Behind the front wall of a circuit breaker a coloured flag shows the contact position through an opening 2.5 mm high and 4.8 mm wide. The opening must be shut against dust and arc gas while the flag stays readable. The part slides sideways into a rebate behind the wall, 14.4 mm long, which tapers from 5.4 × 0.9 mm at its entry to about 5.1 × 0.6 mm at the closed end; the opening starts 2.6 mm from that end and is centred on the rebate's height. The mating half of the case then closes the entry. Nothing loads it but a puff of gas at a trip. 900,000 are used a year.

A clear, flat piece with no features needs no mould, so it is cut from flame-retardant polycarbonate film. Film 0.5 mm thick enters the 0.9 mm end of the rebate easily and is almost without play at the 0.6 mm end.

The pane is 5 mm high, which laps the opening by 1.25 mm above and below. Its 14.2 mm length fills the rebate to within 0.2 mm, so it cannot slide off the opening after the case is closed. The corners have 0.5 mm radii, which spare the cutting edge and help the piece into the rebate. It is symmetrical, so it can go in either way round.

CAD program (FreeCAD, mm):

```python
"""Pane, drawn lying flat: X is its height, Y its length and Z its thickness.

The origin is the middle of one face. PANE_Z gives the pane's ends in the case, counted from
the seam between the halves, with the rebate's closed end at -6.7; only the length is taken from it.
"""

import FreeCAD as App
import Part
from FreeCAD import Vector

PANE_T = 0.5
PANE_W = 5
PANE_Z = (-6.7, 7.5)

# Shuts the window against arc gas and dust
length = PANE_Z[1] - PANE_Z[0]
pane = Part.makeBox(PANE_W, length, PANE_T, Vector(-PANE_W / 2, -length / 2, 0))
corners = [e for e in pane.Edges if e.BoundBox.ZLength > PANE_T / 2]
pane = pane.makeFillet(0.5, corners)

result = pane
Part.show(result)
```
